In a prosthetic hand, every digit is closed by a cord that a micro servo winds in. This is the piece on the servo's shaft. Heights are in mm from the shaft's end, positive away from the servo.

- Shaft: 25-tooth spline, 4.9 over the teeth and 4.4 at their roots, plain for the last 0.5; tapped M2 in its end.
- Servo: 147 N mm rated, 295 N mm at most, 300° of travel.
- Cord: braided, 0.8 thick, leaving at height −0.7. 16 mm must be wound in, with half a turn already on when the hand is open. It must pull at least 40 N at the rated torque, and its end is knotted to this part.
- Room: a bore 11.6 across, from −3.2 to 1.6; the screw's head and the cord's knot may stand out of it.
- A slack cord must not get past the rim.
- Yearly need: 200.

Travel and pull fix the winding radius between them. Drawing 16 mm in 300 degrees needs at least 3.1 mm, and 40 N from 147 N mm allows at most 3.67 mm. At 3.4 mm the cord takes 270 degrees and pulls 43 N, or 87 N at the limit.

That leaves only about 0.5 mm of metal between the groove's floor and the spline, so the part is turned from aluminium 6061-T6 bar and broached for the teeth. A printed wall so thin, with such small teeth, would not be trusted with 295 N mm.

With its first half turn the cord lies 1.25 turns round the drum, so the groove is 1.85 mm wide, for two turns side by side. The 11 mm flanges leave 0.3 mm to the bore, less than half the cord, so a slack loop stays in.

The cord rises through a 1.2 mm countersunk hole in the outer flange and is knotted there. A 1.5 mm web seats on the shaft's end under the M2 screw. Tumbling takes off the burrs.

The part in CadQuery (millimetres):

```python
"""Pulley. It takes the horn's place on the spline, and seats on the shaft's end. The cord goes up from the groove through the outer flange, and is knotted there.

The shaft's end, from which the brief's heights count, is at z = 10 here; +z points away from the servo."""

import math
import cadquery as cq

SLIP = 0.3  # lead-in at the bore's mouth, and the countersink's margin round the cord's hole
CORD_D = 0.8
SPLINE_TOP = 10
SPLINE_TEETH, SPLINE_D, SPLINE_ROOT, SPLINE_LEAD, SPLINE_PLAY = 25, 4.9, 4.4, 0.5, 0.05  # the 25T micro servo spline, whose end is plain for SPLINE_LEAD
PULLEY_R, FLANGE_D, PULLEY_Z, RIM_BREAK = 3.4, 11, (7, 11.5), 0.2  # to the cord's middle: a fist takes nine tenths of the servo's travel
GROOVE_Z, GROOVE_W = 9.3, 1.85  # for two turns side by side
HORN_CLEAR = 2.2
TIE_R = 3.9
TIE_D = 1.2


def round_arm(x, r, angle):
    """A point at this radius and angle about the x axis."""
    return (x, r * math.cos(math.radians(angle)), r * math.sin(math.radians(angle)))


def spline_outline(play=0):
    """The corners of the spline's teeth."""
    return [round_arm(0, ((SPLINE_ROOT if k % 2 else SPLINE_D) + play) / 2, 180 * k / SPLINE_TEETH)[1:] for k in range(2 * SPLINE_TEETH)]


floor, rim, bore, (foot, top) = PULLEY_R - CORD_D / 2, FLANGE_D / 2, (SPLINE_ROOT + SPLINE_PLAY) / 2, PULLEY_Z
low, high = GROOVE_Z - GROOVE_W / 2, GROOVE_Z + GROOVE_W / 2

groove = [(rim, low), (floor, low), (floor, high), (rim, high)]
seat = [(HORN_CLEAR / 2, top), (HORN_CLEAR / 2, SPLINE_TOP), (bore, SPLINE_TOP), (bore, foot + SLIP), (bore + SLIP, foot)]
lower_rim = [(rim - RIM_BREAK, foot), (rim, foot + RIM_BREAK)]
upper_rim = [(rim, top - RIM_BREAK), (rim - RIM_BREAK, top)]
pulley = (
    cq.Workplane("XZ")
    .polyline(lower_rim + groove + upper_rim + seat)
    .close()
    .revolve(360, (0, 0, 0), (0, 1, 0))
)

spline = (
    cq.Workplane("XY", origin=(0, 0, foot))
    .polyline(spline_outline(SPLINE_PLAY))
    .close()
    .extrude(SPLINE_TOP - SPLINE_LEAD - foot)
)
pulley = pulley.cut(spline)

pulley = (
    pulley.copyWorkplane(cq.Workplane("XY", origin=(0, 0, top)))
    .pushPoints([(0, -TIE_R)])
    .cskHole(TIE_D, TIE_D + 2 * SLIP, 90, depth=top - GROOVE_Z)
)

result = pulley
```
